This box sits on a valve's drive and holds the position switches and their connector. Sizes count from the shaft's axis and from the drive's flat top, 97 mm across, which has M3 threads at (±31, ±31) mm. The shaft's end is 14 mm thick. A cam on it has its underside 2.7 mm up and sweeps a 36 mm radius. Two microswitches, 10 x 20 x 6.5 mm, stand 20° to either side of the +x axis with their undersides 6 mm up; each has two M2 screws 9.5 mm apart, 44.6 mm out, and must be adjustable by 2° each way. The connector has an 18 mm thread and a 26 mm flange. A flat lid closes the box 32 mm up. On the −x side an air cylinder rises from 56 mm out. Up to 80 °C, 50 V; 600 a year.

Posts, switch seats and cable entry in one electrical box call for a moulding, in flame-retardant PC-ABS with 2.5 mm walls and 1° of draft.

- **Plan:** toward the cylinder the box is a half round of 50 mm radius, which clears it by 6 mm or more. Toward +x it widens to 110 mm and runs to 78 mm, for switches, wires and connector.
- **Posts:** four at (±31, ±31) mm, with 4 mm holes, let long M3 screws clamp lid and box to the drive. Two more take the lid's own screws; they are cored from below to keep their walls even.
- **Switch seats:** raised 6 mm. A 4.3 mm channel underneath stops the square nuts from turning, and the slots allow 1.5 mm each way, which is 1.5/37 rad or 2.3° at the plunger.
- **Openings:** a 20 mm hole clears the shaft. The 18.7 mm connector hole in the side wall needs a slide in the tool, and so do two ring-shaped knock-outs in the end wall. These rings lean with the drafted wall and are 2 mm deep, which leaves 0.5 mm all round to break. Cut 0.9 mm deep from the rim's upright plane, they would bite only 0.5 to 0.8 mm into the wall and leave 1.7 to 2 mm, too much to knock out.

CAD program (build123d, mm):

```python
"""Indicator housing."""

from math import radians, tan
from build123d import *

DRAFT = 1
BOX_R, BOX_W, BOX_STEP, BOX_END = 50, 110, 12, 78
NOTCH_W, NOTCH_DEPTH = 36, 7
BOX_H = 32
BOX_WALL = 2.5
SOCKET_X, SOCKET_Z, SOCKET_D = 55, 17, 18
LOBE_R = 36
OVERTRAVEL = 1.1
SWITCH_X = LOBE_R + OVERTRAVEL
SWITCH_Z = 6
SWITCH_TURN = 20
SWITCH_SET, NUT_WAY_W, NUT_WAY_L, NUT_WAY_H = 1.5, 4.3, 18, 4  # a switch is set so far each way in its slots
BOX_SCREWS = [(x, y) for x in (-31, 31) for y in (-31, 31)]
LID_SCREWS = [(-19, 39.5), (47, -33)]
SWITCH_HOLES = [(SWITCH_X + 7.5, y) for y in (-4.75, 4.75)]
SWITCH_PLACES = [Location((0, 0, SWITCH_Z), side * SWITCH_TURN) for side in (-1, 1)]
SWITCH_PADS = [place * Pos(SWITCH_HOLES[0][0], 0, -SWITCH_Z) for place in SWITCH_PLACES]
SOCKET_PLACE = Location((SOCKET_X, BOX_W / 2 - (BOX_H - SOCKET_Z) * tan(radians(DRAFT)), SOCKET_Z), (-90 - DRAFT, 0, 0))
KNOCKOUTS = [Location((BOX_END - (BOX_H - SOCKET_Z) * tan(radians(DRAFT)), side * (BOX_W + NOTCH_W) / 4, SOCKET_Z), (0, 90 + DRAFT, 0)) for side in (-1, 1)]


def turned(*points):
    """A profile of (radius, z), revolved about z."""
    with BuildPart(mode=Mode.PRIVATE) as part:
        with BuildSketch(Plane.XZ):
            with BuildLine():
                Polyline(*points, close=True)
            make_face()
        revolve()
    return part.part


def box_outline(inset=0):
    with BuildSketch(mode=Mode.PRIVATE) as box:
        with BuildLine():
            side = Polyline((0, BOX_R), (BOX_STEP - 4, BOX_R), (BOX_STEP + 1, BOX_W / 2), (BOX_END, BOX_W / 2), (BOX_END, NOTCH_W / 2 + 2),
                            (BOX_END - NOTCH_DEPTH, NOTCH_W / 2 - 2), (BOX_END - NOTCH_DEPTH, 0))
            mirror(side, Plane.XZ)
            CenterArc((0, 0), BOX_R, 90, 180)
        make_face()
        fillet([v for v in box.vertices() if v.X > 1 and abs(v.Y) > 1], 4)
        if inset:
            offset(amount=-inset)
    return box.sketch


def pin(d, z0, z1, draft=0.5):
    """A round feature of a moulding: d across at z0, narrowing toward z1."""
    return turned((0, z0), (d / 2, z0), (d / 2 - abs(z1 - z0) * tan(radians(draft)), z1), (0, z1))


def box_solid(inset=0):
    with BuildPart(mode=Mode.PRIVATE) as solid:
        extrude(Pos(0, 0, BOX_H) * Rot(180, 0, 0) * box_outline(inset), amount=BOX_H - inset, dir=(0, 0, -1), taper=DRAFT)
        fillet(solid.edges().group_by(Axis.Z)[0], 0.8 if inset else 1.5)
    return solid.part


def socket_hole():
    return SOCKET_PLACE * pin(SOCKET_D + 0.7, 1, -BOX_WALL - 0.1, 3)


def nut_ways():
    """Under each switch: a channel that keeps two nuts from turning, and the slots for their screws."""
    with BuildPart(mode=Mode.PRIVATE) as ways:
        with BuildSketch(*SWITCH_PADS):
            RectangleRounded(NUT_WAY_W, NUT_WAY_L, 0.6)
        extrude(amount=NUT_WAY_H, taper=DRAFT)
        with BuildSketch(*SWITCH_PADS), Locations([(0, y) for _, y in SWITCH_HOLES]):
            SlotCenterToCenter(2 * SWITCH_SET, 2.4, rotation=90)
        extrude(amount=SWITCH_Z, taper=DRAFT)
    return ways.part


with BuildPart() as box:
    add(box_solid())
    add(box_solid(BOX_WALL), mode=Mode.SUBTRACT)
    add(pin(20, BOX_WALL, 0, 2), mode=Mode.SUBTRACT)
    with Locations(BOX_SCREWS):
        add(pin(8.6, BOX_WALL, BOX_H))
        add(pin(4, 0, BOX_H), mode=Mode.SUBTRACT)
    with Locations(LID_SCREWS):
        add(pin(8, BOX_WALL, BOX_H))
        add(pin(2.3, BOX_H, BOX_H - 10), mode=Mode.SUBTRACT)
        add(pin(4, 0, BOX_H - 12), mode=Mode.SUBTRACT)
    with BuildSketch(*SWITCH_PADS):
        RectangleRounded(NUT_WAY_W + 4.5, NUT_WAY_L + 4, 2)
    extrude(amount=SWITCH_Z, taper=DRAFT)
    add(nut_ways(), mode=Mode.SUBTRACT)
    add(socket_hole(), mode=Mode.SUBTRACT)
    with Locations(KNOCKOUTS):
        add(turned((8.2, 0.4), (9.8, 0.4), (9.25, 0.5 - BOX_WALL), (8.75, 0.5 - BOX_WALL)), mode=Mode.SUBTRACT)  # leaves 0.5 of wall to break

result = box.part
```
